Front length of the left side wing, which holds an upright thruster duct. Coordinates: x from the hull's centreline, y aft, z from the ground.

- Hull flank: x 291.4, leaning in 1.2° above z 422. M6 fixing at y −212, z 433.
- Duct: axis at x 346, y −298. It comes up from below, 102 mm in diameter, with a shoulder at z 382 and its top at z 416. A key 38 wide reaches outboard to x 408, from z 382 to 407. Two 3.9 mm tapping screws enter its end at y −298 ±12, z 399.
- Thruster plug: 12.5 mm, through the flank at y −298, z 406.5.
- Middle length: bonded at y −192, where its section is x 291 to 378, z 382 to 416. It has a pocket 44.3 × 14.3, 20 deep, centred at x 325, z 404.

Loads: 50 N of thrust either way, and up to 225 N upward through the bond from a handle. Stay inside x 500 and above z 370. Twelve a year, in sea water.

At twelve a year a part with a duct bore, a key slot and a bonding tongue is best printed from PA12 powder, then filled and painted with the bonded faces masked.

The plate is 34 mm deep, from the duct's shoulder to its top, so the duct ends flush. The bore is 102.4 mm, with a 38.6 mm slot for the key, open below. Thrust upward bears on the shoulder; downward the two screws can carry it alone. Their heads sit in 9.5 mm wells that run out to the wing's edge, so a driver reaches them.

The tip stands at x 443, and generous plan radii with 8 mm rounded edges shed ropes. An upright lug, 28 mm wide and 11 thick, rises to the M6 screw. A 14 mm hole passes the plug.

The tongue, 44 × 14 and 20 long, leaves 0.15 mm a side for adhesive. If one broad face took all 225 N, it would see 225 / (44 × 20) = 0.26 MPa.

The part in FreeCAD (millimetres):

```python
"""Left wing front."""

import math

import FreeCAD as App
import Part
from FreeCAD import Vector

SIDES = (1, -1)
CLEAR = {4: 4.5, 6: 6.6}
FRAME_X = 246  # inner faces of the side plates
PLATE_T = 6.35
PLATE_X = FRAME_X + PLATE_T
STANDOFF_L = 35
WALL = 4
HULL_X = PLATE_X + STANDOFF_L + WALL
DRAFT = 0.021  # 1.2 degrees on the walls of the formed panels
WAIST_SEAM = 422
POD_LEAD = 6.5
POD_X, POD_Y, POD_Z = 346, -298, 400
WING_Z, WING_TIP, WING_WAIST, WING_R = (382, 416), 443, 378, 8
WING_PLAN = [(HULL_X - 20, -362), (WING_TIP, -364, 60), (WING_TIP, -234, 50), (WING_WAIST, -215, 20),
             (WING_WAIST, -150), (HULL_X - 20, -150)]
WING_JOINT = -192  # printed in three lengths and bonded at the feet of the bridge
BRIDGE = [(-204, 398), (-176, 437)]  # the foot of its front ramp
LUG, LUG_W, LUG_T = (-212, 433), 28, 11
RING_D = 102
RING_KEY = (62, 38)
RING_SCREW = 12
POD_HOLE = 13.5
RING_SCREW_Z = sum(WING_Z) / 2
X = Vector(1, 0, 0)


def outline(corners, z):
    """A face at height z through corners (x, y) or (x, y, radius)."""
    points = [Vector(c[0], c[1], z) for c in corners]
    edges, runs = [], []
    for i, c in enumerate(corners):
        p = points[i]
        if len(c) == 2:
            runs.append((p, None, p))
            continue
        a = (points[i - 1] - p).normalize()
        b = (points[(i + 1) % len(points)] - p).normalize()
        half = a.getAngle(b) / 2
        reach = c[2] / math.tan(half)
        middle = p + (a + b).normalize() * (c[2] / math.sin(half) - c[2])
        runs.append((p + a * reach, middle, p + b * reach))
    for i, (start, middle, end) in enumerate(runs):
        if middle is not None:
            edges.append(Part.Arc(start, middle, end).toShape())
        edges.append(Part.LineSegment(end, runs[(i + 1) % len(runs)][0]).toShape())
    return Part.Face(Part.Wire(edges))


def drill(d, x0, x1, y, z):
    """A plain hole along X."""
    return Part.makeCylinder(d / 2, x1 - x0, Vector(x0, y, z), X)


# wing panel
body = outline(WING_PLAN, WING_Z[0]).extrude(Vector(0, 0, WING_Z[1] - WING_Z[0]))
rims = [e for e in body.Edges
        if e.BoundBox.ZLength < 1
        and e.CenterOfMass.x > HULL_X - 19
        and e.CenterOfMass.y < WING_PLAN[-1][1] - 1]
body = body.makeFillet(WING_R, rims)

# bridge
(y0, z0), (y1, z1) = BRIDGE
bridge_x = WING_WAIST + 0.5
corners = [Vector(HULL_X - 20, y, z) for y, z in ((y0, z0), (y1, z0), (y1, z1), (y0, z0))]
bridge = Part.Face(Part.makePolygon(corners)).extrude(X * (bridge_x - HULL_X + 20))
ramp = [e for e in bridge.Edges
        if e.CenterOfMass.x > bridge_x - 0.1 and e.BoundBox.YLength > 1 and e.BoundBox.ZLength > 1]
bridge = bridge.makeFillet(WING_R - 2, ramp)

# lug
y, z = LUG
r = LUG_W / 2
x = HULL_X - 20
a, b = Vector(x, y - r, RING_SCREW_Z), Vector(x, y + r, RING_SCREW_Z)
c, d = Vector(x, y + r, z), Vector(x, y - r, z)
lug = Part.Face(Part.Wire([
    Part.LineSegment(a, b).toShape(),
    Part.LineSegment(b, c).toShape(),
    Part.Arc(c, Vector(x, y, z + r), d).toShape(),
    Part.LineSegment(d, a).toShape(),
])).extrude(X * (20 + LUG_T))

body = body.fuse(bridge).removeSplitter().fuse(lug).removeSplitter()
body = body.common(Part.makeBox(500 - HULL_X, WING_JOINT + 500, 600, Vector(HULL_X, -500, 0)))

# it lies on the top cover's leaning flank
flank_z = WAIST_SEAM + 20
flank = Part.makeBox(2, 60, 41, Vector(-2, LUG[0] - 30, -20.5))
flank.rotate(Vector(0, 0, 0), Vector(0, 1, 0), -math.degrees(math.atan(DRAFT)))
flank.translate(Vector(HULL_X - DRAFT * (flank_z - LUG[1] - 6), 0, flank_z))

# pod ring and its key
key_w = RING_KEY[1] + 0.6
cuts = [
    flank,
    Part.makeCylinder(RING_D / 2 + 0.2, 61, Vector(POD_X, POD_Y, WING_Z[0] - 1)),
    Part.makeBox(RING_KEY[0], key_w, RING_SCREW_Z + 8.4 - WING_Z[0] + 1,
                 Vector(POD_X, POD_Y - key_w / 2, WING_Z[0] - 1)),
]

# screw and cable holes
seat_x = POD_X + RING_KEY[0] + 4
for k in SIDES:
    y = POD_Y + k * RING_SCREW
    cuts.append(drill(9.5, seat_x, seat_x + 40, y, RING_SCREW_Z))
    cuts.append(drill(CLEAR[4], seat_x - 6, seat_x + 2, y, RING_SCREW_Z))
cuts.append(drill(CLEAR[6], HULL_X - 2, HULL_X + LUG_T + 2, *LUG))
cuts.append(drill(POD_HOLE + 0.5, HULL_X - 2, HULL_X + 7, POD_Y, POD_Z + POD_LEAD))
for tool in cuts:
    body = body.cut(tool)

# tongue of the joint
tongue = Part.makeBox(44, 20, 14, Vector(HULL_X + 34 - 22, WING_JOINT, RING_SCREW_Z + 5 - 7))

result = body.fuse(tongue).removeSplitter()
Part.show(result)
```
